The front flange closes a servo motor and bolts it to a gearbox. Measured rearward from the mounting face, a 70 h7 spigot stands 3 mm forward, four M5 screws pass on a 90 mm circle at 45 degrees, a 20 x 30 x 5 lip seal lies at least 1.5 mm back, and a wave spring fills the 2 mm ahead of a 47 mm bearing at 10 to 24 mm, which must slide but not creep round (an O-ring 47 x 1.5 is available) and which loads its seat with 760 N radially. The housing, 82 mm square, begins at 10.75 mm with a 76 mm bore down to a shoulder at 15 mm, four M4 threads on an 84 mm circle 32 degrees from level, and a 3 mm dowel 41 mm out at 57.5 degrees, 3 mm proud; a 1 mm gasket seals the joint, the winding's insulators start at 28 mm, and 10,000 are needed a year.

Spigot, seal and bearing must share one axis, and 10,000 a year pays for a die, so this is an A380 casting turned on both sides. The register, 75.97 mm across, runs to 15 mm and seats on the housing's shoulder. That fixes the joint at 0.75 mm, whatever the gasket does.

The bearing seat is 47.02 mm, so the ring can slide under the spring. A groove at 15 mm takes the O-ring that stops it creeping. The boss round it keeps 3.5 mm of wall, and 2.7 mm under the groove. Eight ribs, 2.5 mm thick, tie boss to rim between cored pockets.

The seal's bore starts 1.5 mm behind the face, in a 62 mm dish. The M4 heads are sunk 4.5 mm into the mounting face, so they lie below it. Cored slots and hollows in the front thin the 10 mm plate where nothing bolts.

The model, in build123d:

```python
"""Front flange."""

import math
from build123d import *

FRAME = 82
LEAD_IN = 0.5
CORE_DRAFT = 3
POCKET_DRAFT = 4
CAST_R = 0.8
FLANGE_T, FLANGE_CORNER_R, FLANGE_DRAFT, FLANGE_EDGE = 10, 8, 1.5, 0.4
SPIGOT_D, SPIGOT_H = 70, 3
MOUNT_PCD, MOUNT_D = 90, 6
DISH_D, DISH_FLOOR = 62, 1.5  # dish and seal lie behind the shaft's shoulder, so that a hub turns clear of them
SEAL_D, SEAL_W = 30, 5  # lip seal 20 x 30 x 5
SEAL_WALL, SEAL_WALL_BORE = 1.5, 24
SEAL_END = DISH_FLOOR + SEAL_W
SPRING_SEAT = SEAL_END + SEAL_WALL
BOSS_D, BOSS_END = 54, 24.5
CREEP_GROOVE = (49.5, 2)
CREEP_RING_Z = 15
REGISTER_D, REGISTER_BORE, REGISTER_END = 76, 69, 15  # its end seats on a shoulder in the housing
REGISTER_PLAY, EDGE_BREAK = 0.03, 0.3
FLANGE_WEB, FLANGE_RIBS, RIB_T, FLANGE_POCKET, FLANGE_POCKET_R = 4.5, 8, 2.5, (67.8, 56), 1.5
FLANGE_SEAT_D, FLANGE_SEAT_Z = 7.6, 4.5  # sunk screws in the mounting face
FLANGE_CORE_D, FLANGE_CORE_END = 7, 5.5  # cored hollows beside the mounting holes
FLANGE_SLOT_R, FLANGE_SLOT_W, FLANGE_SLOT_ARC, FLANGE_SLOT_END = 37.6, 3, 42, 5  # cored slots round the spigot
TIE_PCD, TIE_ANGLE = 84, 32
M4_CLEAR = 4.5
EAR_ANGLE = 57.5
DOWEL_R = 41
DOWEL_SOCKET = (3.1, 3)
FRONT_BEARING = (20, 47, 14, 28.6)
FRONT_SEAT_D = FRONT_BEARING[1] + 0.02
ABOVE = (Align.CENTER, Align.CENTER, Align.MIN)


def tan(degrees):
    return math.tan(math.radians(degrees))


def polar(radius, degrees):
    return radius * math.cos(math.radians(degrees)), radius * math.sin(math.radians(degrees))


def four(pcd, degrees):
    """Four places on a circle, mirrored about both axes."""
    return [polar(pcd / 2, a) for a in (degrees, 180 - degrees, 180 + degrees, -degrees)]


MOUNT_HOLES = four(MOUNT_PCD, 45)
TIE_HOLES = four(TIE_PCD, TIE_ANGLE)
DOWEL_AT = polar(DOWEL_R, EAR_ANGLE)


def level(z):
    return Plane.XY.offset(z)


def chamfered(corners):
    """Corners (a, b), or (a, b, chamfer), as plain points."""
    points = []
    for k, (a, b, *cut) in enumerate(corners):
        if not cut:
            points.append((a, b))
            continue
        for other in (corners[k - 1], corners[(k + 1) % len(corners)]):
            share = cut[0] / math.dist((a, b), other[:2])
            points.append((a + (other[0] - a) * share, b + (other[1] - b) * share))
    return points


def chamfered_d(corners):
    """Corners (diameter, z, chamfer) as plain points (diameter, z)."""
    return [(2 * r, z) for r, z in chamfered([(d / 2, *rest) for d, *rest in corners])]


def half_section(corners, plane=Plane.XZ):
    """A sketch to revolve, from corners (diameter, z) or (diameter, z, chamfer)."""
    with BuildSketch(plane) as sketch:
        with BuildLine():
            Polyline([(d / 2, z) for d, z in chamfered_d(corners)], close=True)
        make_face()
    return sketch.sketch


FLANGE_FRONT = [(SPIGOT_D, 0), (SPIGOT_D, -SPIGOT_H, LEAD_IN), (DISH_D + 2, -SPIGOT_H)]
FLANGE_SEAL_BORE = [(DISH_D, DISH_FLOOR), (SEAL_D, DISH_FLOOR, LEAD_IN), (SEAL_D, SEAL_END), (SEAL_WALL_BORE, SEAL_END)]
FLANGE_BEARING_BORE = [(BOSS_D, BOSS_END), (FRONT_SEAT_D, BOSS_END, LEAD_IN), (FRONT_SEAT_D, SPRING_SEAT), (SEAL_WALL_BORE, SPRING_SEAT)]
FLANGE_REGISTER = [(REGISTER_BORE, REGISTER_END), (REGISTER_D - REGISTER_PLAY, REGISTER_END, EDGE_BREAK), (REGISTER_D - REGISTER_PLAY, FLANGE_T)]
FLANGE_VALLEY = [(BOSS_D + 2 * (BOSS_END - FLANGE_T) * tan(CORE_DRAFT), FLANGE_T), (REGISTER_BORE - 2 * (REGISTER_END - FLANGE_T) * tan(POCKET_DRAFT), FLANGE_T)]
FLANGE_SECTION = [*FLANGE_FRONT, *FLANGE_SEAL_BORE, *FLANGE_BEARING_BORE[::-1], *FLANGE_VALLEY, *FLANGE_REGISTER]


def flange_pockets():
    """The cored pockets between the ribs that tie the bearing boss to the rim."""
    with BuildSketch(level(FLANGE_T)) as sketch:
        Circle(FLANGE_POCKET[0] / 2)
        Circle(FLANGE_POCKET[1] / 2, mode=Mode.SUBTRACT)
        with PolarLocations(REGISTER_BORE / 4, FLANGE_RIBS):
            Rectangle(REGISTER_BORE / 2, RIB_T, mode=Mode.SUBTRACT)
        fillet(sketch.vertices(), FLANGE_POCKET_R)
    return sketch.sketch


def flange_body(section=FLANGE_SECTION, stock=0):
    """The flange before it is drilled: a drafted plate round the ribbed middle. Stock would thicken the plate on both faces; here it is 0."""
    grown = stock * tan(FLANGE_DRAFT)
    with BuildPart() as flange:
        with BuildSketch(level(FLANGE_T + stock)):
            RectangleRounded(FRAME + 2 * grown, FRAME + 2 * grown, FLANGE_CORNER_R + grown)
        extrude(amount=-FLANGE_T - 2 * stock, taper=FLANGE_DRAFT)
        Hole((REGISTER_BORE + SPIGOT_D) / 4)
        revolve(half_section(section), Axis.Z)
        extrude(flange_pockets(), FLANGE_T - FLANGE_WEB, dir=(0, 0, -1), taper=POCKET_DRAFT, mode=Mode.SUBTRACT)
        with Locations(level(-stock)), Locations(*four(TIE_PCD, 90 - TIE_ANGLE)):
            Cone(FLANGE_CORE_D / 2 + stock * tan(POCKET_DRAFT), FLANGE_CORE_D / 2 - FLANGE_CORE_END * tan(POCKET_DRAFT), FLANGE_CORE_END + stock, align=ABOVE, mode=Mode.SUBTRACT)
        with BuildSketch(level(-stock)):
            with PolarLocations(0, 4):
                SlotArc(Edge.make_circle(FLANGE_SLOT_R, start_angle=-FLANGE_SLOT_ARC / 2, end_angle=FLANGE_SLOT_ARC / 2), FLANGE_SLOT_W + 2 * stock * tan(POCKET_DRAFT))
        extrude(amount=FLANGE_SLOT_END + stock, dir=(0, 0, 1), taper=POCKET_DRAFT, mode=Mode.SUBTRACT)
        fillet([e for z in (FLANGE_WEB, FLANGE_CORE_END) for e in flange.edges().filter_by_position(Axis.Z, z - 0.01, z + 0.01)
                if abs((e @ 0).Z - z) < 0.01 and math.hypot((e @ 0).X, (e @ 0).Y) > BOSS_D / 2], CAST_R)
    return flange.part


with BuildPart() as flange:
    add(flange_body())
    for z in (0, FLANGE_T):
        chamfer(flange.faces().filter_by(Axis.Z).filter_by_position(Axis.Z, z - 0.01, z + 0.01).sort_by(SortBy.AREA)[-1].outer_wire().edges(), FLANGE_EDGE)
    with Locations(level(CREEP_RING_Z)):
        Cylinder(CREEP_GROOVE[0] / 2, CREEP_GROOVE[1], mode=Mode.SUBTRACT)
    with Locations(*MOUNT_HOLES):
        Hole(MOUNT_D / 2)
    with Locations(*TIE_HOLES):
        Hole(M4_CLEAR / 2)
        Cylinder(FLANGE_SEAT_D / 2, FLANGE_SEAT_Z, align=ABOVE, mode=Mode.SUBTRACT)
    with Locations((*DOWEL_AT, FLANGE_T)):
        Hole(DOWEL_SOCKET[0] / 2, DOWEL_SOCKET[1])

result = flange.part
```
